We need the floor and side walls of a battery tester's case, estimated at 26 kg complete. Datum: centreline, front face, underside; in mm.

- Two rack ledges carry it, their edges 380 apart. The next ledges hang 131.35 up. Rails leave 450 between them; the case is 700 deep.
- Front and rear panels, 425 wide with bent edges, have M3 threads in their side flanges 16 from either end, at heights 22 and 108. The lid's are at depths 180 and 540, height 120.
- Circuit boards lie on insulating bearers with 5 mm holes. M3 x 16 screws, heads seated 16 up, stand at x -136, -49, 38, 125 and 176, depths 106 and 358, and at x -180, -93, -6 and 81, depth 668.
- Power supply on the right wall: M3 threads at depths 433 and 507, height 62.
- A wiring loom crosses at depth 62 and needs four ties.

It must bond to the earthed rear panel. 480 a year.

Floor and both walls are one sheet, punched and folded to a U, so the load on the floor passes to the ledges without a joint. It is 1.5 mm galvanised steel. Bare zinc lets the rear panel and the lid bond to it with no paint to mask.

- **Size:** 428 mm wide gives 425 inside for the end panels and laps each ledge by 24 mm. Walls 130 mm high leave 1.35 under the next ledges. The tray is 694 mm long and ends 3 mm short of the case's front and rear faces.
- **Board threads:** fourteen M3 collars are drawn upward out of the floor, which makes 2.8 mm of thread from 1.5 mm sheet. They are 4.5 mm across and stand inside the bearers' holes. The screws end flush with the underside.
- **Walls:** six 3.4 mm holes each for panels and lid, and two more on the right for the power supply.
- **Loom:** four pairs of slots take its ties.

The part in CadQuery (millimetres):

```python
"""Tester tray."""

import cadquery as cq

CASE_T = 1.5
CLEAR = {3: 3.4, 4: 4.5, 5: 5.5, 6: 6.6, 8: 9}
TIE_SLOT = (6, 2.5)
TIE_SPAN = 9
COLLAR_H = {3: 1.3, 5: 2}
CASE_W, TESTER_H = 428, 130
CASE_D = 700
END_SCREW = 16
END_SCREW_RISE, LID_SCREW_YS, LID_SCREW_DROP = 22, (180, 540), 10
BOARD_Y = 96
CHANNEL_XS = tuple(-166 + 87 * k for k in range(4))
LOOM_TIES = [(x + 45, 62) for x in CHANNEL_XS]
BEARER_YS = (10, 262)
CARRIER_Y = 572
BEARER_SCREW_X, CARRIER_SCREW_X = 30, -14  # the last holds a board next to its power terminal
PROCESSOR_X = 176
SUPPLY_SCREW = 37
SUPPLY_AT = (470, 62)

BOARD_HOLES = [(BEARER_SCREW_X, y) for y in BEARER_YS] + [(CARRIER_SCREW_X, CARRIER_Y)]
CHANNEL_SCREWS = [(x + u, v) for x in CHANNEL_XS for u, v in BOARD_HOLES]
PROCESSOR_SCREWS = [(PROCESSOR_X, y) for y in BEARER_YS]
SUPPLY_SCREWS = [(SUPPLY_AT[0] + side * SUPPLY_SCREW, SUPPLY_AT[1]) for side in (-1, 1)]


def end_screws(y):
    return [(y, END_SCREW_RISE), (y, TESTER_H - END_SCREW_RISE)]


def tapped_collars(body, points, d):
    """Threads in collars that are drawn out of the sheet's back"""
    collars = (
        cq.Workplane("XY", origin=(0, 0, CASE_T))
        .pushPoints(points)
        .circle((d + CASE_T) / 2)
        .extrude(COLLAR_H[d])
    )
    threads = cq.Workplane("XY").pushPoints(points).circle(d / 2).extrude(CASE_T + COLLAR_H[d])
    return body.union(collars).cut(threads)


def tie_slots(points):
    """A bridge between two slots, for a bundle that runs along x."""
    return (
        cq.Workplane("XY")
        .pushPoints([(x, y + side * TIE_SPAN / 2) for x, y in points for side in (-1, 1)])
        .rect(*TIE_SLOT)
        .extrude(CASE_T)
    )


# Sheet with a flange up each side; inner bend radius CASE_T
long, middle = CASE_D - 4 * CASE_T, CASE_D / 2
inside = (
    cq.Workplane("XY", origin=(0, middle, CASE_T))
    .box(CASE_W - 2 * CASE_T, long + 2, TESTER_H, centered=(True, True, False))
    .edges("|Y and <Z")
    .fillet(CASE_T)
)
tray = (
    cq.Workplane("XY", origin=(0, middle, 0))
    .box(CASE_W, long, TESTER_H, centered=(True, True, False))
    .edges("|Y and <Z")
    .fillet(2 * CASE_T)
    .cut(inside)
)

# Panel and lid screws, through both sides
lid_screws = [(y, TESTER_H - LID_SCREW_DROP) for y in LID_SCREW_YS]
side_screws = end_screws(END_SCREW) + end_screws(CASE_D - END_SCREW) + lid_screws
tray = tray.cut(
    cq.Workplane("YZ").pushPoints(side_screws).circle(CLEAR[3] / 2).extrude(CASE_W, both=True)
)

tray = tapped_collars(tray, [(x, BOARD_Y + y) for x, y in CHANNEL_SCREWS + PROCESSOR_SCREWS], 3)

# Supply screws, through the +x side only
tray = tray.cut(cq.Workplane("YZ").pushPoints(SUPPLY_SCREWS).circle(CLEAR[3] / 2).extrude(CASE_W))

tray = tray.cut(tie_slots(LOOM_TIES))

result = tray
```
